- Job: takes an elbow motor's torque down through a robot's hollow shoulder reducer to a belt pulley.
- Heights are from the pulley's underside, along the shaft's axis.
- Pulley: bore 8 mm, 0 to 13.4; M4 set screw at 6.7.
- Spacer rings, bore 8 mm: 13.4 to 16.4.
- Bearings, bore 8 mm, inner rings 10.6 mm outside: 16.4 to 21.4 and 100.2 to 105.2. Both are already in their housings and must go over the shaft by hand. The lower one carries the shaft's weight.
- Reducer between them: 19 mm bore, turning at another speed.
- Coupling hub: bore 8 mm, 108.2 to 115.2; M4 set screw at 112.2, from the same side as the pulley's. The motor's shaft ends at 116.7.
- Load: 0.42 N m either way, up to 1,240 rpm; belt side load taken as 50 N.
- Clean, dry housing. 300 a year.

Stress hardly matters here: 0.42 N m in an 8 mm section is 4 N/mm², and 50 N of belt load, 12.2 mm from the lower bearing's middle, adds 12 N/mm². Fit and location set the shape.

I turn it from 303 stainless, 116.2 mm long, which leaves 0.5 mm below the motor's shaft. Both ends are 7.99 mm, so the bearings slide on by hand. Between them the shaft is 10 mm. That makes a shoulder at 21.4 that stands on the lower inner ring and stays inside its 10.6 mm edge, so it can't rub the seal. The upper shoulder stops at 99.7, 0.5 mm short of its bearing, and the shaft floats there instead of jamming between the two. In the reducer's bore 4.5 mm remains all round.

Two flats, 0.5 mm deep and milled on the same side, take the set screws, so burrs don't lock pulley or coupling on the shaft. Chamfers of 0.5 mm lead the ends in.

The model, in FreeCAD:

```python
"""Drive shaft. Heights are above the robot's bench, with the lift down; the pulley's underside is at z = 304.3."""

import FreeCAD as App
import Part
from FreeCAD import Vector

SLIP = 0.01  # play of the one ring of a bearing that is pushed home by hand
BRIDGE_TOP = 411
BRIDGE_T = 8
ELBOW_MOTOR_Z = 445
ELBOW_BELT_Z = 311
SHAFT_D = 8
DRIVE_D = 10
COLLAR_T = 1.5
FLAT = 0.5
PULLEY_H = 13.4
HUB_CEILING = ELBOW_BELT_Z + PULLEY_H / 2 + COLLAR_T
HUB_BEARING_Z = HUB_CEILING + COLLAR_T  # the drive shaft's lower bearing stands on a ledge
MOTOR_SHAFT = 24
BEARINGS = {  # bore, outside, width, inner ring's outside
    "688": (8, 16, 5, 10.6), "6803": (17, 26, 5, 19.9),
    "6000": (10, 26, 8, 15.1), "7001": (12, 28, 8, 17.1), "6005": (25, 47, 12, 32)}
UP = Vector(0, 0, 1)


def turned(*steps):
    """Revolves a profile of (diameter, z), or (diameter, z, chamfer)."""
    points, corners = [Vector(s[0] / 2, 0, s[1]) for s in steps], []
    for step, before, point, after in zip(steps, [points[-1], *points], points, [*points[1:], points[0]]):
        if len(step) > 2:
            corners += [point + (p - point).normalize() * step[2] for p in (before, after)]
        else:
            corners.append(point)
    profile = Part.Face(Part.makePolygon([*corners, corners[0]]))
    return profile.revolve(Vector(0, 0, 0), UP, 360)


def flat_on(diameter, z0, z1, depth=FLAT):
    """The flat of a shaft, on which a set screw bears."""
    return Part.makeBox(diameter / 2 + depth, 2 * diameter, z1 - z0, Vector(diameter / 2 - depth, -diameter, z0))


BRIDGE_BEARING_Z = BRIDGE_TOP - BRIDGE_T + 1.5
DRIVE_LOW, DRIVE_HIGH = ELBOW_BELT_Z - PULLEY_H / 2, ELBOW_MOTOR_Z - MOTOR_SHAFT - 0.5
DRIVE_END, DRIVE_SHOULDERS = SHAFT_D - SLIP, (HUB_BEARING_Z + BEARINGS["688"][2], BRIDGE_BEARING_Z - 0.5)

low, high = DRIVE_SHOULDERS
shaft = turned((0, DRIVE_LOW), (DRIVE_END, DRIVE_LOW, 0.5), (DRIVE_END, low), (DRIVE_D, low), (DRIVE_D, high), (DRIVE_END, high), (DRIVE_END, DRIVE_HIGH, 0.5), (0, DRIVE_HIGH))
shaft = shaft.cut(flat_on(SHAFT_D, DRIVE_LOW, ELBOW_BELT_Z + 4))
shaft = shaft.cut(flat_on(SHAFT_D, DRIVE_HIGH - 8, DRIVE_HIGH))

result = shaft
Part.show(result)
```
